An air actuator is held on a plastic valve body by this one part, which staff undo to renew the diaphragm. Heights are from the top of the body's collar, which has an outside M80 × 2 thread 10 mm long. The actuator's flange, 77 mm across, stands on it from 0.5 to 9 mm; above that the actuator is 70 mm thick. An air fitting, removed first, starts at 15.2 mm on its side, and the fitting's leg runs down past the ring, 47 mm from the axis. Liquid pressure, the closing springs and the squeeze on the diaphragm's rim together pull with about 3 kN. The ring is turned by hand in gloves, among acid vapour at up to 40 °C. We need 120 a year.

The pull of 3 kN has to go from a flange to a thread without metal in the vapour. PVDF does it. The lip reaches in to 70.5 mm and bears on 753 mm² of flange, which is 4 MPa, and it is 6 mm thick.

The outside is 92 mm, 1 mm clear of the air fitting's leg, and the top ends at 15 mm, just under the fitting. The M80 × 2 thread runs the collar's full 10 mm. Above it the bore is relieved to 81 mm, so it touches neither thread nor flange on the way up.

Gloves need something to hold, so twelve flutes, 1.5 mm deep, run down from the top. They leave 4 mm of wall at the relief, where the pull is under 3 MPa. They stop 5 mm short of the lower edge and leave a plain band there. By the flutes a gloved hand runs the ring along its thread, but can't seat it: there the ring misses the need to be turned by hand. With no liquid in the valve, springs and rim still push with about 2 kN, and at a friction of 0.15 on thread and lip it takes some 25 N m to seat the actuator against that; a gloved hand on 92 mm gives under 10 N m. So staff get a strap wrench for 92 mm with the ring, its strap at most 20 mm wide, to lie on the 22 mm of straight side between chamfer and rounding. Held 170 mm from the axis, it takes a pull of some 150 N, which a gloved hand can give. Hollow bar saves turning out the middle.

The model, in build123d:

```python
"""Union ring. z runs up the valve's axis; the collar's top, from which the brief gives heights, lies at z = 42."""

from build123d import *

NUT_BAND = 5  # the flutes end at a plain band round the mouth
COLLAR_THREAD = 80
COLLAR_Z = 32
COLLAR_TOP = 42
UNION_D, UNION_TOP, UNION_FLUTES, UNION_FLUTE_D, UNION_FLUTE_DEPTH = 92, 57, 12, 12, 1.5  # a strap wrench round the outside seats the ring
HOUSING_D = 70
HOUSING_FLANGE_TOP = 51


def half_section(*points):
    """A closed outline of radii and heights, to be revolved about z."""
    with BuildSketch(Plane.XZ) as section:
        Polygon(*points, align=None)
    return section.sketch


thread, lip = COLLAR_THREAD / 2, HOUSING_D / 2 + 0.25
with BuildPart() as ring:
    revolve(half_section((thread, COLLAR_Z), (UNION_D / 2 - 1, COLLAR_Z), (UNION_D / 2, COLLAR_Z + 1), (UNION_D / 2, UNION_TOP), (lip, UNION_TOP),
                         (lip, HOUSING_FLANGE_TOP), (thread + 0.5, HOUSING_FLANGE_TOP), (thread + 0.5, COLLAR_TOP), (thread, COLLAR_TOP)), Axis.Z)
    fillet(ring.edges().filter_by(GeomType.CIRCLE).group_by(Axis.Z)[-1].sort_by(SortBy.RADIUS)[-1], 2)
    with Locations((0, 0, UNION_TOP)), PolarLocations((UNION_D + UNION_FLUTE_D) / 2 - UNION_FLUTE_DEPTH, UNION_FLUTES):
        Hole(UNION_FLUTE_D / 2, UNION_TOP - COLLAR_Z - NUT_BAND)

result = ring.part
```
